- Keeps the front edge of an incubator chamber's floor or roof straight. A rubber gasket grips that edge, and a door frame closes on it.
- Floor and roof are 0.8 mm stainless sheet, flat for 430 mm between their rounded corners. The stay sits on the outside of the chamber.
- Measured back from the front edge, the gasket's foot takes the first 8 mm, and the heater under the floor starts at 26 mm.
- Under the floor, support rails stand 188 mm to each side of the centre.
- 34 mm is free below the floor before the insulation, and more above the roof.
- Dry air there, up to 60 °C beside the heaters.
- One under the floor and one on the roof of each cabinet: 4,000 a year.

The edge to be held is thin sheet with a 430 mm free span, so it needs height more than metal. I use a plain angle of 0.8 mm stainless 304, laser cut and folded once. It is the liner's own metal and thickness, which suits spot welding.

The standing leg is 15 mm high. Alone it has 0.8 × 15³ / 12 = 225 mm⁴ against bending, where a 14 mm strip of the flat sheet has 14 × 0.8³ / 12 = 0.6 mm⁴.

The other leg is 14 mm wide and lies on the sheet for the welds. Set 10 mm behind the edge, the stay clears the gasket's foot by 2 mm and ends 2 mm before the floor heater.

At 360 mm long it stops 8 mm short of each rail and stays on the flat part of the sheet. It has no holes, and the same piece fits floor and roof.

The model, in CadQuery:

```python
"""Stay."""

import cadquery as cq

THIN = 0.8
STAY = (15, 14, 360)

high, wide, length = STAY
radius = THIN
bend = radius + THIN

result = (
    cq.Workplane("XZ")
    .moveTo(0, high)
    .vLineTo(bend)
    .tangentArcPoint((bend, 0), relative=False)
    .hLineTo(wide)
    .vLineTo(THIN)
    .hLineTo(bend)
    .tangentArcPoint((THIN, bend), relative=False)
    .vLineTo(high)
    .close()
    .extrude(length / 2, both=True)
)
```
